- Holds a rubber buffer that ends the rocking of a robot's caster beam, one on each side.
- Datum: a point on the front wall's face, midway between two M6 threads that are 28 mm apart.
- Buffer: 25 mm across, with an M6 stud. It hangs from a seat that faces down, 46 mm below the datum and 70 mm ahead of the wall.
- The beam strikes the buffer from below with up to 615 N, again and again on rough ground.
- Wet grass, mud.
- Yearly need: 600.

An upward blow 70 mm ahead of the wall bends the bracket where it is screwed on. An L of folded sheet is the simplest form, and its thickness follows from that bending.

With 6 mm sheet, 54 mm wide, the two screw holes leave 40.8 mm. The stress there is 615 × 67 / (40.8 × 6² / 6) = 168 MPa. Aluminium sheet would survive one such blow but not many thousands, so the bracket is stainless 304, which yields at about 205 MPa. That margin is modest, and the rubber has to soften the blow.

The upright leg is 66 mm high, so it reaches 20 mm above the screws and braces itself against the wall there. The other leg is 88 mm long, which leaves 18 mm beyond the buffer's centre. Both legs are laser-cut in one blank and folded once, at an inside radius of 12 mm.

CAD program (FreeCAD, mm):

```python
"""Buffer bracket. The origin lies on the wall's face, level with the buffer's seat and 46 mm below the brief's datum; -y points ahead and z up."""

import FreeCAD as App
import Part
from FreeCAD import Vector
from math import cos, pi, sin

M6_HOLE = 6.6
WALL_Y = -556
BUFFER_AT = (431, -626)
BUFFER_BRACKET = (54, 88, 66)
BUFFER_T = 6
SIDES = (-1, 1)
AHEAD = Vector(0, -1, 0)
UP = Vector(0, 0, 1)


def bend_radius(t):
    return t if t < 3 else t + 1 if t < 6 else 2 * t


def angle_section(long, high, t, x):
    """The section of a folded sheet, at that x: one leg runs ahead along the seat and the other up the wall."""
    r = bend_radius(t)
    bend = r + t

    def on_bend(radius):
        return Vector(x, -bend + radius * cos(pi / 4), bend - radius * sin(pi / 4))

    a, b = Vector(x, -long, 0), Vector(x, -bend, 0)
    c, d = Vector(x, 0, bend), Vector(x, 0, high)
    e, f = Vector(x, -t, high), Vector(x, -t, bend)
    g, h = Vector(x, -bend, t), Vector(x, -long, t)
    edges = [
        Part.LineSegment(a, b).toShape(),
        Part.Arc(b, on_bend(r + t), c).toShape(),
        Part.LineSegment(c, d).toShape(),
        Part.LineSegment(d, e).toShape(),
        Part.LineSegment(e, f).toShape(),
        Part.Arc(f, on_bend(r), g).toShape(),
        Part.LineSegment(g, h).toShape(),
        Part.LineSegment(h, a).toShape(),
    ]
    return Part.Face(Part.Wire(edges))


def free_corners(part, t):
    """The outside corners of a folded blank."""
    return [e for e in part.Edges if abs(e.Length - t) < 1e-4]


def holes(part, places, diameter, depth):
    """Drills into the part, at each place (point, axis) against its axis."""
    return part.cut([Part.makeCylinder(diameter / 2, depth + 1, point + axis, -axis) for point, axis in places])


BUFFER_HOLES = [(Vector(s * 14, -BUFFER_T, 46), AHEAD) for s in SIDES]

wide, long, high = BUFFER_BRACKET
part = angle_section(long, high, BUFFER_T, -wide / 2).extrude(Vector(wide, 0, 0))
part = part.makeFillet(8, free_corners(part, BUFFER_T))
part = holes(part, BUFFER_HOLES + [(Vector(0, BUFFER_AT[1] - WALL_Y, BUFFER_T), UP)], M6_HOLE, 7)

result = part
Part.show(result)
```
